- The part ties the lower rear corner of an upright side panel to the workshop floor. The panel fences the rear of a sheet metal shear and carries a swinging guard.
- Panel: steel plate 4.76 mm thick. Its last 55 mm, measured from the rear edge, stand on the part, and its lower edge is cut away there to suit the part's thickness.
- Floor: one M12 anchor with a 24 mm washer, on the inner side of the panel, since people walk past outside.
- The left and right panels are mirror images.
- Load: 200 N on the guard, 1.52 m behind the panel's front screws; with the anchor 0.96 m behind them, 200 x 1.52 / 0.96 = 317 N. The panel's front edge is bolted to the machine and a roof ties the panels' tops, so the part needn't hold the panel upright.
- Dry workshop with dust and mill scale.
- 300 a year.

A flat plate under the panel's corner does this job, so I laser cut it from 6.35 mm S235, which welds readily to the panel. The hole comes out of the same cut, and 300 a year repay no tool.

The plate measures 63.5 x 70 mm. The anchor's hole lies 20 mm inside the panel's face, which leaves 8 mm between washer and panel for the weld. Outside, the plate stands out 13.7 mm, and behind the panel's rear edge 15 mm, so the seam has a land on both sides and round the end.

Load doesn't set the thickness. If 317 N lifts the panel, the plate bends at the panel's face with 317 x 20 / (70 x 6.35² / 6) = 13.5 MPa.

The 13.5 mm hole sits midway along the 70 mm length. Turned half round, the same plate therefore fits the other panel. It is painted with the panel.

The part in build123d (millimetres):

```python
"""Panel foot.

The origin lies on the floor in the axis of the anchor's hole, 20 inside the panel's inner face and 20 ahead of its rear edge; x points outward."""

from build123d import *

WING_FOOT_T = 6.35
WING_FOOT_L = 70
WING_FOOT_SPAN = (-25, 38.5)
CLEARANCE = {3: 3.4, 4: 4.5, 5: 5.5, 6: 6.6, 8: 9, 10: 11, 12: 13.5, 16: 17.5}
CUT_AWAY = Mode.SUBTRACT
STANDING = (Align.CENTER, Align.CENTER, Align.MIN)


def span(size):
    return size if isinstance(size, tuple) else (-size / 2, size / 2)


def block(x, y, z, mode=Mode.ADD):
    """A box; each size is a pair (from, to), or a length about the middle."""
    ends = [span(size) for size in (x, y, z)]
    with Locations(tuple(min(e) for e in ends)):
        Box(*(abs(b - a) for a, b in ends), align=Align.MIN, mode=mode)


def rod(d, z0, z1, at=Location(), mode=Mode.ADD):
    """A cylinder from z0 to z1 along the z axis of one place or several."""
    with Locations(*[p * Pos(0, 0, z0) for p in (at if isinstance(at, list) else [at])]):
        Cylinder(d / 2, z1 - z0, align=STANDING, mode=mode)


def bore(d, z0, z1, at=Location()):
    rod(d, z0, z1, at, CUT_AWAY)


with BuildPart() as part:
    block(WING_FOOT_SPAN, WING_FOOT_L, (0, WING_FOOT_T))
    bore(CLEARANCE[12], 0, WING_FOOT_T)  # M12 floor anchor

result = part.part
```
